An antenna post stands near the stern of a small vessel, on a deck plate only 5 mm thick. Something must spread the post's load into the deck and give its bolts a hold.

- The post's foot is a round flange, 200 mm in diameter and 10 mm thick, with four M8 x 20 bolts on a 170 mm circle, at 45 degrees to the centreline. A cable comes up through a 40 mm hole in the middle of flange and deck.
- Two deck beams run fore and aft underneath, 40 to 50 mm either side of the centreline.
- The coamings of the hatches on both sides leave 260 mm between them.
- Load: someone steadies himself on the post, 1 kN at 600 mm above the deck.
- The deck must stay watertight at the bolts.
- Four a year; salt spray.

The bolts end 10 mm below the flange, so a 12 mm pad holds their whole thread and the deck under them is never pierced. Their holes do go right through the pad, though, and water that gets past a thread or under the flange can creep to the cable hole. So flange and bolts are bedded in polyurethane sealant.

The pull makes 600 Nm. Across bolts 120 mm apart, that is 600 / 0.12 / 2 = 2.5 kN on each of two, which ten millimetres of M8 thread in aluminium carries easily.

The pad is 220 mm long and 200 mm wide, with 20 mm corners. It carries the full flange, reaches over both beams, and leaves 30 mm to each hatch coaming for the welding torch. A 40 mm hole in the middle lets the cable up.

It is laser cut from 5052-H32 plate, the same as the deck, so it can be welded on all round. The four holes are drilled and tapped before that.

The part in CadQuery (millimetres):

```python
"""Post pad."""

import cadquery as cq

SHELF_T = 12

result = (
    cq.Workplane("XY")
    .box(220, 200, SHELF_T, centered=(True, True, False))
    .edges("|Z")
    .fillet(20)
    .faces(">Z")
    .workplane(origin=(0, 0, SHELF_T))
    .hole(40)
    .faces(">Z")
    .workplane(origin=(0, 0, SHELF_T))
    .polarArray(170 / 2, 45, 360, 4)
    .hole(8)
)
```
